Design the moving part under a robot's delivery tray. It joins the tray to its rails and its drive screw, and runs out 270 mm toward the customer.

Datum: the tray's rear edge on the centre line, distances forward.
- Four rail carriages stand at 25.5 and 120.5, 147 mm either side. Each has four M3 threads, 20 apart across and 15 along, only 3.5 mm deep. Their tops are level with this part's underside.
- The drive nut sits at 18, also level, with two M3 threads 24 apart across.
- The tray lies on top: 425 long, its floor flat for 160 mm either side.
- An 8 mm inductive sensor, 42 mm off centre, must see this part's rear edge when the tray is home. Its axis lies 2.5 mm above the carriages' tops, and its face is then 1 mm behind the tray's rear edge.

The load is 150 N at the tray's middle, 212 mm forward, well ahead of the carriages. Nothing may stand up into the tray's floor. Twenty a year.

All the neighbours meet it on two parallel planes, so a flat plate is enough: 5 mm 6061-T6, laser-cut, 330 wide and 375 long. It starts at the tray's rear edge, where the sensor finds solid metal, and ends 50 mm short of the tray's front.

The tray overhangs the front carriages. At their forward screws the moment is 150 N × 85 mm = 12.8 N·m. Two windows of 200 × 125 mm save weight and leave a 65 mm strip on each side. Less the countersinks, the strips have a section modulus of about 430 mm³, so the stress is 30 MPa.

The M3 screws are countersunk to leave the top flat for the tray. An 8 mm screw through 5 mm of plate enters the carriage by 3 mm and can't bottom in its 3.5 mm thread. Six M4 threads at 150 mm either side take the tray on its flat floor. The plate is anodised.

CAD program (CadQuery, mm):

```python
"""Carrier. The tray's rear edge lies at y = 53, forward is -y, and the underside is z = 0."""

import cadquery as cq

CLEAR = {3: 3.4, 4: 4.5, 5: 5.5, 6: 6.6, 8: 9}
SINK = 2.24
TRAY_RAIL = dict(length=400, w=12, h=8, pitch=25, car_l=35, car_w=27, top=13, gap=3, screws=(15, 20), thread=3.5)
BEAM_X = 147
TRAY_CARRIAGES = (-67.5, 27.5)
CARRIER_T = 5
LEAD_NUT_Y = 35
LEAD_NUT_SCREWS = 24
TRAY_Y = (-372, 53)
TRAY_SCREWS = [(x, y) for x in (-150, 150) for y in (-305, -190, -18)]


def corners(size, about=(0, 0)):
    return [(about[0] + i * size[0] / 2, about[1] + j * size[1] / 2) for i in (-1, 1) for j in (-1, 1)]


def pair(apart, about=(0, 0)):
    return [(about[0] + i * apart / 2, about[1]) for i in (-1, 1)]


def rounded(size, r, spots):
    """Plates with rounded corners, as thick as the carrier."""
    return cq.Workplane("XY").pushPoints(spots).rect(*size).extrude(CARRIER_T).edges("|Z").fillet(r)


def both_sides(spots):
    return [(s * x, y) for s in (1, -1) for x, y in spots]


CARRIAGE_SCREWS = both_sides([p for y in TRAY_CARRIAGES for p in corners(TRAY_RAIL["screws"][::-1], (BEAM_X, y))])
NUT_SCREWS = pair(LEAD_NUT_SCREWS, (0, LEAD_NUT_Y))

front, back = TRAY_Y[0] + 50, TRAY_Y[1]
carrier = (
    rounded((330, back - front), 10, [(0, (front + back) / 2)])
    .cut(rounded((200, 125), 20, [(0, y) for y in (-225, -65)]))
    .faces(">Z")
    .workplane(origin=(0, 0, CARRIER_T))
    .pushPoints(TRAY_SCREWS)
    .hole(4)
    # Seats for ISO 10642 heads
    .faces(">Z")
    .workplane(origin=(0, 0, CARRIER_T))
    .pushPoints(CARRIAGE_SCREWS + NUT_SCREWS)
    .cskHole(CLEAR[3], SINK * 3, 90)
)

result = carrier
```
